Design the link that pulls and pushes a robot finger's knuckle from a crank in the palm. Put the origin at the crank's pin and the knuckle's pin at (17.24, 0) mm. Each end holds a bronze bush, 3.5 mm outside and 3 mm long, that runs on the pin. The knuckle's slot is 3.3 mm wide and ends 2.8 mm beyond its pin; the crank has a wall 2.9 mm behind its own. The force along the line of the pins is 81 N either way, and 162 N for seconds. At the end of the travel a round gear case of 7.5 mm radius comes close, with its centre at (9.7, 7.1). The joint is open to room dust. 40 a year are needed.

A straight bar fails on room. With a width of 3 mm its edge on the case's side would pass 7.1 - 1.5 = 5.6 mm from the centre of a case that has a radius of 7.5. So the link bows away from the case by 2.5 mm, which leaves about 0.5 mm along the bow; the eye at the knuckle's pin passes the case by about 0.25 mm.

The bow costs bending. At 162 N the moment is 162 x 2.5 = 405 N mm on a section 3 x 3 mm, which gives 90 MPa, plus 18 MPa of direct stress. 304 stainless yields at about 200 MPa and needs no coating against rust in an open joint.

The thickness of 3 mm matches the bushes and leaves 0.15 mm on each side in the slot. Eyes of 5.2 mm clear the slot's end by 0.2 and the crank's wall by 0.3.

The outline is flat, so it is cut by laser from sheet. The two bores are then drilled and reamed in a jig to 3.49 mm, which grips the bushes by 0.01.

The model, in CadQuery:

```python
"""Knuckle link."""

from math import sqrt
import cadquery as cq

SEAT_GRIP = 0.01
CRANK_BACK = 16.5
CRANK_UP = 5
LINK_LENGTH = sqrt(CRANK_BACK ** 2 + CRANK_UP ** 2)
LINK_THICK = 3
LINK_EYE = 5.2
LINK_BOW = 2.5
TIGHT_PIN, PIN_PLAY = 2.02, 0.03  # oversize dowels are pressed into the reamed holes of crank and knuckle; bushes are reamed to run on their pins
LINK_BUSH = (TIGHT_PIN + PIN_PLAY, 3.5, LINK_THICK)

LINK_EYES = [(0, 0), (LINK_LENGTH, 0)]


def link_bar():
    """Bowed towards -y, away from the gear case."""
    half = LINK_THICK / 2
    radius = (LINK_LENGTH ** 2 / 4 + LINK_BOW ** 2) / (2 * LINK_BOW)
    # half the bar's width, square to the bow at its ends
    dx = half * LINK_LENGTH / 2 / radius
    dy = half * (radius - LINK_BOW) / radius
    return (
        cq.Workplane("XY", origin=(0, 0, -LINK_THICK / 2))
        .moveTo(-dx, -dy)
        .threePointArc((LINK_LENGTH / 2, -LINK_BOW - half), (LINK_LENGTH + dx, -dy))
        .lineTo(LINK_LENGTH - dx, dy)
        .threePointArc((LINK_LENGTH / 2, -LINK_BOW + half), (dx, dy))
        .close()
        .extrude(LINK_THICK)
    )


link = (
    link_bar()
    .pushPoints(LINK_EYES)
    .circle(LINK_EYE / 2)
    .extrude(LINK_THICK)
    .pushPoints(LINK_EYES)
    .circle((LINK_BUSH[1] - SEAT_GRIP) / 2)
    .cutBlind(LINK_THICK)
)

result = link
```
